- Upright post beside a tube mixer's tray. A clamping plate slides on it, locks to it and swings aside on it.
- Heights in mm from its foot, which stands on the base plate. An M8 screw enters 10.4 from below.
- A U-bolt for 22 mm bar ties it to the housing at 73.
- The plate's sleeve is 68 long with a 22.6 bore. An M6 clamp screw passes through it, 36 above its lower end, and presses with 1.7 kN.
- In use the screw sits at 264 and sways with 46 N.
- For swinging, the plate hangs by this screw: 13 N, centred 175.5 from the post. The sleeve's lower end must then pass over a neighbouring post 313 high, with 3 mm allowed for droop.
- A shelf limits the top to 429.
- Wiped with 70% ethanol; 1,200 needed yearly.

The post must stay straight under the sway and offer a ledge to swing on. At 22 mm diameter it bends by 46 x 191³ / (3 x 193,000 x 11,500) = 0.05 mm above the U-bolt; at 12 mm it would be 0.5 mm.

It is turned from stainless bar of the finished diameter, so only the ends, groove and thread are cut. Stainless steel needs no coating, which the sleeve and screw would wear off. Grade 303 machines freely.

The groove is 1.5 mm deep and 17 mm wide. Its lower shoulder, at 353 mm, is left square to carry the screw. The sleeve then ends at 320 mm and clears the neighbouring post by 7 mm. The upper shoulder has a 0.8 mm chamfer, so that the sleeve does not catch on it when rising.

Above the groove, about 15 mm of full diameter remains between the chamfers. The hanging sleeve therefore bears both above and below the groove against the plate's 13 x 0.1755 = 2.3 N m.

The part in OpenSCAD (millimetres):

```openscad
// Tall post.

$fn = 96;

POST_TAP = [15, 20];
POST_D = 22;
TALL_L = 387;
POST_CHAMFER = 0.8;
GROOVE_D = 19;
GROOVE_W = 17;
GROOVE_BELOW = 17;
eps = 0.01;

// A blind thread from z = 0 downward, with its core hole and the drill's point.
module tapped(d, core, thread, deep) {
    rotate_extrude()
        polygon([
            [0, eps],
            [0, -deep - 0.3 * core],
            [core / 2, -deep],
            [core / 2, -thread],
            [d / 2, -thread],
            [d / 2, eps]
        ]);
}

// A round bar from z = 0 upward, chamfered at both ends.
module bar(d, length, c) {
    rotate_extrude()
        polygon([
            [0, 0],
            [d / 2 - c, 0],
            [d / 2, c],
            [d / 2, length - c],
            [d / 2 - c, length],
            [0, length]
        ]);
}

// The groove from z = 0 downward, with a chamfer on the shoulder above it.
module groove() {
    rotate_extrude()
        polygon([
            [GROOVE_D / 2, -GROOVE_W],
            [POST_D, -GROOVE_W],
            [POST_D, POST_CHAMFER + POST_D / 2],
            [POST_D / 2, POST_CHAMFER],  // the sleeve rises past it; the lower one carries the screw
            [POST_D / 2 - POST_CHAMFER, 0],
            [GROOVE_D / 2, 0]
        ]);
}

difference() {
    bar(POST_D, TALL_L, POST_CHAMFER);
    translate([0, 0, TALL_L - GROOVE_BELOW])
        groove();
    rotate([180, 0, 0])
        tapped(8, 6.8, POST_TAP[0], POST_TAP[1]);
}
```
